The thumb throws off a pipette's tip with this key. Heights from the handle's foot; x to the right and y backward from the axis; mm.

- Load: 20 N down at y −18, height 98. Travel: 6.
- It drives a knurled steel pin, 2.5 across, at x −6.6, y −5.9, top at 87.9 at rest.
- End of travel: landings at height 78.5 (x 6.4, y −12.7) and 73.5 (x −6.4, y −9 to −14).
- Handle grooves to guide it: at height 87 their floors stand 11.3 from centre, their mouths 10.5; 4.6 wide, centred on y −3.5, all widening upward by 0.6° a side.
- A lock slider 4.6 wide stands at y −16.8 to −15.6, up to height 83.5.
- Clutch, 18.6 across, turns on the axis above 89.6.
- Top cover behind: front at y −10.1, and a ring 22.6 across; underside at 93.2.
- Front panel below: top at 85; inside, an oval that reaches 17.5 to the front of the axis and 10.9 to each side.
- Steam at 121 °C. 50,000 a year.

The thumb presses 12 mm in front of the pin and 6.6 mm to its side, so the key wants to tip. Glass-filled PP gives stiffness and bears steam; moulding forms hood, skirt and guides together.

Two runners, 8.3 mm high, slide in the handle's grooves with 0.1 mm a side at the bottom of travel. Taking the tipping alone, they would see at least 20 × 12.1/8.3 = 29 N.

The pin is pressed 8.4 mm into a 2.48 mm socket. A rib joins the socket to hood and skirt and carries the thumb's load across.

The skirt ends at 84.5 and the socket with its rib at 79.5, so both land after 6 mm. A channel 5.4 mm wide in the skirt's front lets the lock slider pass with 0.4 mm a side.

The hood's sides are 1.5 mm thick; its roof is 1.4 mm measured upright, 1.3 mm square to the slope at the thumb. It slopes down to the front, under the thumb. Its back stays 0.2 mm clear of the cover.

CAD program (CadQuery, mm):

```python
"""Ejector key."""

from math import cos, pi, radians, sin, tan
import cadquery as cq

DRAFT = 0.6
SLOPE = tan(radians(DRAFT))
SHUT_OFF = 3  # lean of the edges along which a mould's halves shut on each other
PLAY = 0.2  # across a running fit
KNURLED = 0.02
SEAM = 0.1
WALL = 1.4
EJECT = 6
HALF_W = 13
FLOOR_H = 9
CHEEK_X, GROOVE_X, GROOVE_Y, GROOVE_W = 9.7, 10.5, -3.5, 3  # at the floor
CAP_H = 104
CAP_FRONT = -10.1
RING_D = 22.6
KEY_H, KEY_HALF_W, KEY_NOSE, KEY_TOP = 93.2, 12.4, 24, [(11, 100.6), (18, 98.2), (25, 94.4)]
SKIRT_H, SKIRT_HALF_W, SKIRT_FRONT, SKIRT_FLAT, SKIRT_BACK, SKIRT_T, SKIRT_LEAN = 84.5, 10.5, 17.1, -16.8, -7.5, 1.1, 0.3
CHANNEL_W, CHANNEL_Y = 5.4, -15.25
RUNNER_TOP, RUNNER_X = 92.8, 9.7
BRIDGE_H = 70.1
BRIDGE_T = 3.4
BRIDGE_TOP = BRIDGE_H + BRIDGE_T
CLUTCH_D = 18.6
PUSHER_AT = (-6.6, -5.9)
PUSHER_D = 2.5
PUSHER_TOP = 87.9
EYE_D = 4.4
SOCKET_H, SOCKET_TOP = BRIDGE_TOP + EJECT, PUSHER_TOP + 1.1


def turn(*points):
    """Revolves an outline of (diameter, height) about z."""
    outline = cq.Workplane("XZ").polyline([(d / 2, h) for d, h in points]).close()
    return outline.revolve(360, (0, 0, 0), (0, 1, 0))


def post(d, start, end, at=(0, 0), taper=DRAFT):
    """Round bosses or holes, d across at the start and narrowing toward the end."""
    return cq.Workplane("XY", origin=(*at, start)).circle(d / 2).extrude(end - start, taper=taper)


def prism(points):
    """Extrudes a polygon of (y, z) across the whole width."""
    return cq.Workplane("YZ").polyline(points).close().extrude(HALF_W, both=True)


def fullness(a, b):
    """The ovals of hood and skirt are squarer the longer they are."""
    return 2 + 0.4 * abs(a - b) / min(a, b)


def oval(h, half, front, back):
    points = []
    for k in range(3, 35):
        c, s = cos(k * pi / 16), sin(k * pi / 16)
        deep = back if s > 0 else front
        n = fullness(half, deep)
        r = (abs(c) ** n + abs(s) ** n) ** (-1 / n)
        points.append(cq.Vector(half * r * c, deep * r * s, h))
    edge = cq.Edge.makeSpline(points, periodic=True, parameters=list(range(33)))
    return cq.Wire.assembleEdges([edge])


def body(rows, inset=0):
    ovals = [oval(h, *(size - inset for size in sizes)) for h, *sizes in rows]
    return cq.Workplane(obj=cq.Solid.makeLoft(ovals))


def widened(size, h):
    """A half size of the handle's inside at height h."""
    return size + SLOPE * (h - FLOOR_H)


def key_hood(inset):
    hood = body([(KEY_H - inset, KEY_HALF_W, KEY_NOSE, 12), (CAP_H, KEY_HALF_W - 1.2, KEY_NOSE - 1.2, 12)], inset)
    start, middle, end = [(r, h - inset) for r, h in KEY_TOP]
    top = (
        cq.Workplane("YZ")
        .moveTo(*start)
        .threePointArc(middle, end)
        .lineTo(end[0], SKIRT_H)
        .lineTo(0, SKIRT_H)
        .lineTo(0, start[1])
        .close()
        .revolve(360, (0, 0, 0), (0, 1, 0))
    )
    return hood.intersect(top)


def skirt(inset, lean):
    return body([(SKIRT_H, SKIRT_HALF_W, SKIRT_FRONT, 10), (CAP_H, SKIRT_HALF_W + lean, SKIRT_FRONT + lean, 10)], inset)


def channel(grow, h):
    """Outline at height h of the channel in the front of the key's skirt."""
    half_w, y = CHANNEL_W / 2 + grow, CHANNEL_Y + grow
    points = [(half_w + 0.6, SKIRT_FLAT - 1), (half_w, y), (-half_w, y), (-half_w - 0.6, SKIRT_FLAT - 1)]
    return cq.Workplane("XY", origin=(0, 0, h)).polyline(points).close()


def key_back():
    """What the top cap leaves no room for."""
    front = CAP_FRONT - PLAY
    lean = (CAP_H - RUNNER_TOP) * tan(radians(SHUT_OFF))
    back = prism([(front, RUNNER_TOP), (15, RUNNER_TOP), (15, CAP_H), (front - lean, CAP_H)])
    return back.union(post(RING_D + 2 * PLAY, RUNNER_TOP, CAP_H, taper=-SHUT_OFF))


x, y = PUSHER_AT
cheek, deep, half = (widened(size, RUNNER_TOP - EJECT) - SEAM for size in (CHEEK_X, GROOVE_X, GROOVE_W / 2))

hood = key_hood(0).faces("<Z").edges().fillet(0.6).cut(key_hood(WALL))

skirt_h = CAP_H - SKIRT_H
inside = skirt(SKIRT_T, -SKIRT_LEAN).cut(
    channel(SKIRT_T - PLAY, CAP_H).offset2D(SLOPE * skirt_h, "intersection").extrude(-skirt_h, taper=DRAFT)
)
front = (
    skirt(0, SKIRT_LEAN)
    .intersect(
        prism([(SKIRT_FLAT, SKIRT_H), (SKIRT_BACK - 0.5, SKIRT_H), (SKIRT_BACK - 0.5, CAP_H), (SKIRT_FLAT - SKIRT_LEAN, CAP_H)])
    )
    .cut(inside)
    .cut(channel(0, SKIRT_H).extrude(skirt_h, taper=DRAFT))  # the lock slider's shoe passes here
)

# a rib carries the thumb's load from hood and skirt down the socket
rib = (
    cq.Workplane("XY", origin=(0, 0, CAP_H))
    .polyline([(x - 2.3, y), (x - 2.3, y - 3.8), (x - 1, y - 6), (x + 0.6, y - 6), (x + 0.6, y)])
    .close()
    .extrude(SOCKET_H - CAP_H, taper=DRAFT)
)
front = front.union(rib).intersect(
    turn((0, SOCKET_H), (2 * KEY_TOP[1][0], SOCKET_H), *[(2 * r, h - WALL / 2) for r, h in KEY_TOP[1::-1]], (0, KEY_TOP[0][1]))
)

# runners in the handle's grooves keep it from tipping and swivelling
runner = (
    cq.Workplane("XY", origin=(0, 0, RUNNER_TOP))
    .polyline([
        (SKIRT_HALF_W - 2, SKIRT_BACK - 1),
        (RUNNER_X - 0.2, SKIRT_BACK - 1),
        (cheek, SKIRT_BACK),
        (cheek, GROOVE_Y + half),
        (RUNNER_X, GROOVE_Y + half),
        (SKIRT_HALF_W - 2.2, GROOVE_Y - half),
    ])
    .close()
    .extrude(SKIRT_H - RUNNER_TOP, taper=DRAFT)
)
tongue = (
    cq.Workplane("XY", origin=((RUNNER_X + deep) / 2, GROOVE_Y, RUNNER_TOP))
    .rect(deep - RUNNER_X, 2 * half)
    .extrude(SKIRT_H - RUNNER_TOP, taper=DRAFT)
)
runner = runner.union(tongue)

key = (
    hood.union(front)
    .union(runner)
    .union(runner.mirror("YZ"))
    .cut(key_back())
    .cut(post(CLUTCH_D + 0.9, CAP_H, SOCKET_TOP))
    .union(post(EYE_D + 0.3, SOCKET_TOP, SOCKET_H, PUSHER_AT))
    .cut(post(PUSHER_D - KNURLED, SOCKET_H, PUSHER_TOP, PUSHER_AT, taper=0))
)

result = key
```
